- Top of a water-sampling probe that a winch pulls into a dock. It carries the probe and lets it turn as it docks.
- Datum: the top face of the probe's upper disc, on its axis. The disc has a 30 mm centre hole, which an instrument's neck fills to 2 mm below that face, and five M5 threads on a 58 mm circle, one of them opposite the roller.
- Docked, the head meets the dock's roof at 112 mm, inside a bore of 40.8 mm. The dock's lower edge is at 14 mm.
- A fixed steel guide, 16 mm in diameter, hangs from the roof down to 41 mm. The head turns on it, and may arrive several millimetres off centre.
- The line's swivel has an M8 stud, 16 mm long, and stands 20 mm high. It needs 5 mm below the guide's eyelet, which ends at 40 mm.
- A spring bolt, 6 mm in diameter, enters at 45 mm to within 14 mm of the axis.
- A roller, 13 x 5 mm on an M4 screw, sits on one side at 94 mm.
- Pull: 90 N. At a stall, 320 N against the roof, or 440 N with the line run out.
- Sea water. Two heads are made a year.

The head is bearing, hook and latch in one. Acetal slides on wet steel without grease, and nearly every feature is round, so it is turned.

An 18 mm bore runs on the guide. Its mouth flares to 25 mm and catches the guide up to 4.5 mm off centre. The bore ends 15 mm above the disc, where an M8 thread takes the swivel and leaves its eye below the guide.

The body is 40 mm in diameter. Its top tapers to 26 mm over 12 mm, so that the rising head pushes the bolt back. The bolt then drops into a groove 9 mm wide, with 1.5 mm above and below it. With the head against the roof the bolt is unloaded and can be withdrawn. The groove leaves a 4 mm wall round the bore: at a stall against the roof, 320 N on 276 mm² is 1.2 MPa. The rim that meets the roof is only 0.5 mm wide and bears the most: 320 N on 40 mm² is 8 MPa, still far below acetal's yield of about 65 MPa.

A cross thread holds the roller in an 11 mm wall. A flange, 76 x 8 mm, spreads the load over five screws into the disc.

CAD program (build123d, mm):

```python
"""Probe head. The brief's datum, the disc's top face, lies at z = 474. The cone pushes the latch's bolt back, and the flared mouth finds the line guide. Drawn up to the dock's roof, the head stands 1.5 clear of the bolt, which can then be pulled."""

from build123d import *

def facing(at, out, x_dir=None):
    """A place whose z axis points out of the work."""
    return Plane(at, x_dir=x_dir, z_dir=out).location


def circle_of(count, radius, z, first=0, out=(0, 0, 1)):
    return [Rot(0, 0, first + 360 * k / count) * facing((radius, 0, z), out) for k in range(count)]


AFT = (-1, 0, 0)
UNDER = (Align.CENTER, Align.CENTER, Align.MAX)
SIDES = (-1, 1)  # below and above the bolt
CLEAR = {2: 2.4, 3: 3.4, 4: 4.5, 5: 5.5, 6: 6.6, 8: 9}  # clearance holes
COLUMN_ROOF = 586
GUIDE_D = 16
ROLLER_Z = 568
LATCH_Z = 519
LATCH_BITE = 6
RING_THICK = 12
RING_Z = (212, 462)
RING_TOP = RING_Z[1] + RING_THICK
HEAD_D = 40
HEAD_FLANGE = (76, 8)
HEAD_MOUTH = (25, 6)
SWIVEL_Z = 489
HEAD_SCREWS = circle_of(5, 29, RING_TOP + HEAD_FLANGE[1])


def half(*corners):
    """Half the section of a round piece, from corners (diameter, z) or (diameter, z, chamfer)."""
    with BuildSketch(Plane.XZ) as sketch:
        Polygon(*[(corner[0] / 2, corner[1]) for corner in corners], align=None)
        for d, z, size in (corner for corner in corners if len(corner) == 3):
            chamfer(sketch.vertices().sort_by_distance((d / 2, z, 0))[0], size)
    return sketch.sketch


def steps(*corners):
    """The same for a piece without a bore."""
    return half((0, corners[0][1]), *corners, (0, corners[-1][1]))


def holes(d, depth, *places):
    with Locations(*places):
        Cylinder(d / 2, depth, align=UNDER, mode=Mode.SUBTRACT)


def pierce(d, reach, *places):
    """Holes that go as far to both sides of their places."""
    with Locations(*places):
        Cylinder(d / 2, 2 * reach, mode=Mode.SUBTRACT)


(d, thick), top, root, (low, high) = HEAD_FLANGE, COLUMN_ROOF, HEAD_D - 2 * LATCH_BITE - 2, (LATCH_Z + side * 4.5 for side in SIDES)
with BuildPart() as part:
    revolve(steps((d, RING_TOP), (d, RING_TOP + thick, 1), (HEAD_D, RING_TOP + thick), (HEAD_D, low), (root, low), (root, high), (HEAD_D, high), (HEAD_D, top - 12), (HEAD_D - 14, top)), Axis.Z)
    pierce(CLEAR[5], 10, *HEAD_SCREWS)
    revolve(steps((GUIDE_D + 2, SWIVEL_Z), (GUIDE_D + 2, top - HEAD_MOUTH[1]), (HEAD_MOUTH[0], top)), Axis.Z, mode=Mode.SUBTRACT)
    holes(8, SWIVEL_Z - RING_TOP, Pos(0, 0, SWIVEL_Z))
    holes(4, 14, facing((-HEAD_D / 2, 0, ROLLER_Z), AFT))

result = part.part
```
